Design the pivot between a link and a forked aluminium block at the heel of a prosthetic foot.

The block is 40 mm wide, with a gap of 21.2 mm in its middle. Its bore is 8.00 mm, open on the far side only and 38.2 mm deep. A DIN 472 ring for an 8 mm bore sits with its inner side 2 mm below the far face. In the gap runs the link, on two bushes of 8 mm bore and 7.5 mm length, whose outer ends are 10.5 mm from the middle.

The link pulls with 4.3 kN, pushes back with 0.7 kN and turns about 7 degrees, at every step. The pin must not turn or rattle in the block. A technician has to be able to get it out again, and can reach only the far end. Damp, no grease; 300 a year.

With one end blind and a ring over the other, the pin needs no head. It is a plain pin, 36 mm long, which leaves 0.2 mm between the bottom of the bore and the ring.

To stop it turning, the outer 4.5 mm are 8.03 mm in diameter, a press fit in the far ear. The rest is 7.96 mm: it slides through the far ear and the bushes, and its end is pressed into the near ear. Since the bore is closed behind it, the far end has an M4 thread for a puller.

That takes a smaller bore in the near ear than the block has now. At 8.00 mm the pin still rattles: it has 0.04 mm of play there, and a few hundred newtons bend it from one side to the other, so pull and push knock it to and fro at every step. The block's designer is therefore asked to ream the bore to 7.94 mm down to the bottom, then open it to 8.00 mm in the far ear only, so that the near ear grips the pin too, by 0.02 mm. The pin must not be made before the block is changed. Drawing it out of both seats then takes up to 5 kN, so the puller's M4 screw must be of class 12.9, which holds 8.5 kN.

Each ear takes half the pull. The middle of the press seat is 9 mm from the bush's centre: 2150 N x 9 mm = 19 N m. On a 7.96 mm section that is about 390 MPa, against 600 MPa yield for tempered 420 stainless. As it comes back at every step, fatigue decides: the push bends the pin the other way to 64 MPa, which makes 227 MPa either side of a mean of 163. With a fatigue limit of about 350 MPa for the ground steel and a tensile strength of about 800, 227/350 + 163/800 = 0.85. The pin lasts, but with only about 17% in hand, which deep pits would use up. The steel also resists damp. The pin is turned and ground to its two diameters.

CAD program (build123d, mm):

```python
"""Lower pin. Pressed into both ears of the block, behind a circlip; its thread takes a puller.

The block's bore, now 8.00 throughout, must become 7.94 in the near ear to grip the pin's narrower end.

z = 0 is the pin's far end, 2 mm below the block's far face; the pin runs from there toward -z, into the near ear.
"""

import math
from build123d import *

EDGE = 0.5
RUNNING_PLAY = 0.04
PRESS = 0.03
PITCH = {4: 0.7, 5: 0.8, 6: 1, 8: 1.25, 10: 1.5}
PIN_D = 8
PIN_SEAT = 4.5  # length of the wide press seat, in the far ear
PIN_EDGE = 0.3
LOWER_PIN_L, PULLER_THREAD, PULLER_DEPTH = 36, 4, (6, 9)


def sin(degrees):
    return math.sin(math.radians(degrees))


def tan(degrees):
    return math.tan(math.radians(degrees))


def outline(corners):
    """A closed outline through (x, y) or (x, y, corner radius)."""
    points = [Vector(*corner[:2]) for corner in corners]
    ends = []
    for k, (corner, point) in enumerate(zip(corners, points)):
        back, on = (points[k - 1] - point).normalized(), (points[(k + 1) % len(points)] - point).normalized()
        radius, half = corner[2] if len(corner) > 2 else 0, back.get_angle(on) / 2
        middle = point + (back + on).normalized() * (radius / sin(half) - radius) if radius else None
        ends.append((point + back * (radius / tan(half)), middle, point + on * (radius / tan(half))))
    edges = []
    for (start, middle, end), (following, _, _) in zip(ends, ends[1:] + ends[:1]):
        if middle:
            edges.append(Edge.make_three_point_arc(start, middle, end))
        if (following - end).length > 1e-6:
            edges.append(Edge.make_line(end, following))
    face = Face(Wire(edges))
    return face if face.normal_at().Z > 0 else -face


def side_view(corners):
    return Plane.XZ * outline(corners)


def turned(corners):
    """A round body about z through (radius, z)."""
    return Solid.revolve(side_view(corners), 360, Axis.Z)


def point_of(diameter):
    return diameter / 2 / tan(59)


def tapped(size, length, drilled, pointed=True):
    """A blind tapped hole from z = 0 downward."""
    core = size - PITCH[size]
    return turned([(0, 0), (size / 2, 0), (size / 2, -length), (core / 2, -length), (core / 2, -drilled), (0, -drilled - pointed * point_of(core))])


def plain_pin(length, pressed):
    r, tight = (PIN_D - RUNNING_PLAY) / 2, (PIN_D + PRESS) / 2
    return [(0, 0), (tight - PIN_EDGE, 0), (tight, -PIN_EDGE), (tight, -pressed), (r, -pressed - EDGE), (r, EDGE - length), (r - EDGE, -length), (0, -length)]


with BuildPart() as pin:
    revolve(side_view(plain_pin(LOWER_PIN_L, PIN_SEAT)), Axis.Z)
    add(tapped(PULLER_THREAD, *PULLER_DEPTH), mode=Mode.SUBTRACT)

result = pin.part
```
